To tension a conveyor belt, a screw on each side of the frame pushes the tail drum's bearing outward. This part holds that screw.

- It sits on the outside of a 4 mm steel side plate. On half of the frames a slot 33 mm wide, in which the drum's shaft slides, runs under it.
- The screw is M10, runs along the slot's centre line, and has a lock nut of 16 across flats behind the part.
- It presses on the end of the bearing's flange, which is 11 thick and lies flat on the side plate.
- Push: up to 2.5 kN.
- 80 a year.

The screw's height over the side plate settles the rest. It must push on a flange only 11 thick, yet its nut measures 18.5 across the corners and has to turn. At 10 mm the nut clears the plate by 0.8 and the screw's axis is still 1 inside the flange.

So I take bright flat bar of 50 x 20, which puts the thread in the middle of its height, and saw off 16 mm. That gives 1.6 diameters of thread. The 50 mm width bridges the slot with 8.5 to weld on at each side.

The push tips the lug with 2.5 kN × 10 mm = 25 N m. The lug is not joined under its lands, 17 wide in all and 16 long, but by a fillet round the three open edges of each. With a throat of 2.8 mm these have a section modulus of 2.8 × (17 × 16 + 16² / 3) = 1,000 mm³, so that is about 25 MPa, with 14 MPa of shear besides. Mild steel bears both easily. Bright bar needs no milling, only one drilled and tapped hole.

The part in build123d (millimetres):

```python
"""Jack lug. X runs along the screw, whose axis is at z = 0; the side plate lies at z = -10."""

from collections import namedtuple
from functools import cache
from build123d import *

LEAD_IN = 0.8
SCREWS = {3: (0.5, 3.4, 5.5, 2.5), 4: (0.7, 4.5, 7, 3), 5: (0.8, 5.5, 8.5, 4), 6: (1, 6.6, 10, 5), 8: (1.25, 9, 13, 6), 10: (1.5, 11, 16, 8), 12: (1.75, 13.5, 18, 10), 14: (2, 15.5, 21, 12), 16: (2, 17.5, 24, 14), 20: (2.5, 22, 30, 17)}


def end(way, x, y=0, z=0):
    return Plane((x, y, z), (0, 1, 0), (way, 0, 0))


def drum(plane, *profile):
    """The solid that (radius, height) points sweep about the plane's normal."""
    return plane * Solid.revolve(Face(Wire.make_polygon([(r, 0, z) for r, z in profile])), 360, Axis.Z)


Cut = namedtuple("Cut", "how plane d depth spots")
CENTRE = [(0, 0)]


def tapped(plane, screw, depth, spots=CENTRE):
    return Cut("tapped", plane, screw, depth, spots)


def tapped_through(plane, screw, thickness, spots=CENTRE):
    return tapped(plane, screw, thickness + 2 * SCREWS[screw][0] + 0.5, spots)


def cut_profile(cut):
    r, deep = cut.d / 2, -cut.depth
    if cut.how == "faced":
        return [(0, 0), (r, 0), (r, cut.depth), (0, cut.depth)]
    if cut.how in ("seat", "reamed", "bored"):
        return [(0, 0), (r + LEAD_IN, 0), (r, -LEAD_IN), (r, deep), (0, deep)]
    if cut.how == "sunk":
        head, hole = 1.12 * cut.d, SCREWS[cut.d][1] / 2
        return [(0, 0), (head, 0), (hole, hole - head), (hole, deep), (0, deep)]
    if cut.how == "tapped":
        pitch = SCREWS[cut.d][0]
        return [(0, 0), (r, 0), (r, deep), (r - pitch / 2, deep), (r - pitch / 2, deep - 2 * pitch), (0, deep - 2 * pitch)]
    return [(0, 0), (r, 0), (r, deep), (0, deep)]


def machine(*cuts):
    """Takes the features out of the piece that is being built."""
    for cut in cuts:
        tool = drum(Plane.XY, *cut_profile(cut))
        add([cut.plane.location * Pos(*spot) * tool for spot in cut.spots], mode=Mode.SUBTRACT)


Sawn = namedtuple("Sawn", "width height wall length cuts", defaults=((),))


def sawn(piece):
    with BuildPart() as part:
        with BuildSketch(Plane.YZ):
            if piece.wall:
                RectangleRounded(piece.width, piece.height, 2 * piece.wall)
                RectangleRounded(piece.width - 2 * piece.wall, piece.height - 2 * piece.wall, piece.wall, mode=Mode.SUBTRACT)
            else:
                Rectangle(piece.width, piece.height)
        extrude(amount=piece.length)
        machine(*piece.cuts)
    return part.part


JACK_Z = 10
JACK_LUG = Sawn(50, 2 * JACK_Z, 0, 16, [tapped_through(end(-1, 0), 10, 16)])  # it bridges the slot, and its screw pushes a tail bearing out


@cache
def make_jack_lug():
    return sawn(JACK_LUG)


result = make_jack_lug()
```
